- Presents 96 disposable tips to a pipetting head, which presses into all of them at once with about 25 N (estimate).
- Datum: the nest's floor, z = 0. The nest is 128.4 x 86.2 mm inside its guides; the rack has the ANSI/SLAS footprint, 127.76 x 85.48 mm. The floor has a 74 x 112 mm window under the tips.
- Tips stand in 8 x 12 places at 9 mm pitch, centred. Each is 31 mm long: a cup 9 mm high, 6.2 mm wide at its rim and 6.0 mm at its shoulder, then a barrel of at most 2.25 mm.
- Rims must stand at z = 24.5 mm, so that the tips end at z = -6.5 mm, 1.5 mm above the deck.
- The head's underside comes down to z = 17.5 mm.
- The head accepts tips up to 0.75 mm off centre.
- 300 a year go out with the machines; every further million tips needs over 10,000.

Tips are used by the million, 96 to a rack, which pays for a mould. Polypropylene suits thin, even walls: 1.5 mm at the sides and 2 mm in the roof.

Each tip hangs by its cup's shoulder in a 5 mm hole. A seat 0.5 mm deep narrows from 7 to 6.3 mm and centres the cup within 0.15 mm. With 0.32 and 0.36 mm of play to each side in the nest, a tip can be 0.63 mm off diagonally, inside the 0.75 mm allowed.

The seats lie at z = 15.5 mm, which puts the rims at 24.5 mm. The roof's top at 16 mm stays 1.5 mm under the head.

Five ribs, 1 mm thick and 6 mm deep, stiffen the roof against the head's push. They run between rows of holes, with 1.5 mm to spare on each side.

The sides are arched and leave four corner feet. The arches open downward, the walls have 1 degree of draft and the ribs 0.6, so the rack leaves a two-part mould without slides.

The model, in build123d:

```python
"""Tip rack. A plate on four corner feet, with the ANSI/SLAS footprint and 96 grid. A shallow seat in each hole centres the tip's cup."""

from build123d import *

SBS_L = 127.76
SBS_W = 85.48
PITCH = 9
RACK_T, RACK_FOOT, RACK_ARCHES, RACK_WALL, RACK_ROOF = 9, 7, (46, 72), 1.5, 2
RACK_HOLE, RACK_SEAT, RACK_MOUTH, SEAT_DEPTH = 5, 6.3, 7, 0.5
RIB_L, RIB_T, RIB_H = 83, 1, 6
RACK_H = RACK_FOOT + RACK_T
CHANNELS = [((i - 3.5) * PITCH, (j - 5.5) * PITCH) for j in range(12) for i in range(8)]


def drill(points, d, depth=None, z=0, face=None):
    """Holes in the part being built, from height z or from a face; a thread is drawn at its major diameter."""
    with Locations(face or Plane.XY.offset(z)), Locations(*points):
        Hole(d / 2, depth)


def turned(*outline):
    """A round piece from its half section, as (diameter, z)."""
    with BuildPart() as piece:
        with BuildSketch(Plane.XZ):
            Polygon(*[(d / 2, z) for d, z in outline], align=None)
        revolve(axis=Axis.Z)
    return piece.part


def rack_body(inset=0, height=RACK_H):
    with BuildPart() as body:
        with BuildSketch():
            RectangleRounded(SBS_W - 2 * inset, SBS_L - 2 * inset, 2.5 - inset)
        extrude(amount=height, taper=1)
    return body.part


seat = turned((0, -SEAT_DEPTH), (RACK_SEAT, -SEAT_DEPTH), (RACK_MOUTH, 0), (0, 0))
with BuildPart() as rack:
    add(rack_body())
    add(rack_body(RACK_WALL, RACK_H - RACK_ROOF), mode=Mode.SUBTRACT)
    for side, span in zip((Plane.XZ, Plane.YZ), RACK_ARCHES):
        with BuildSketch(side):
            Trapezoid(span, RACK_FOOT, 80, align=(Align.CENTER, Align.MIN))
        extrude(amount=SBS_L, both=True, mode=Mode.SUBTRACT)
    with BuildSketch(Plane.XY.offset(RACK_H - RACK_ROOF)), GridLocations(0, 2 * PITCH, 1, 5):
        Rectangle(RIB_L, RIB_T)
    extrude(amount=-RIB_H, taper=0.6)
    drill(CHANNELS, RACK_HOLE)
    with Locations(*[(x, y, RACK_H) for x, y in CHANNELS]):
        add(seat, mode=Mode.SUBTRACT)

result = rack.part
```
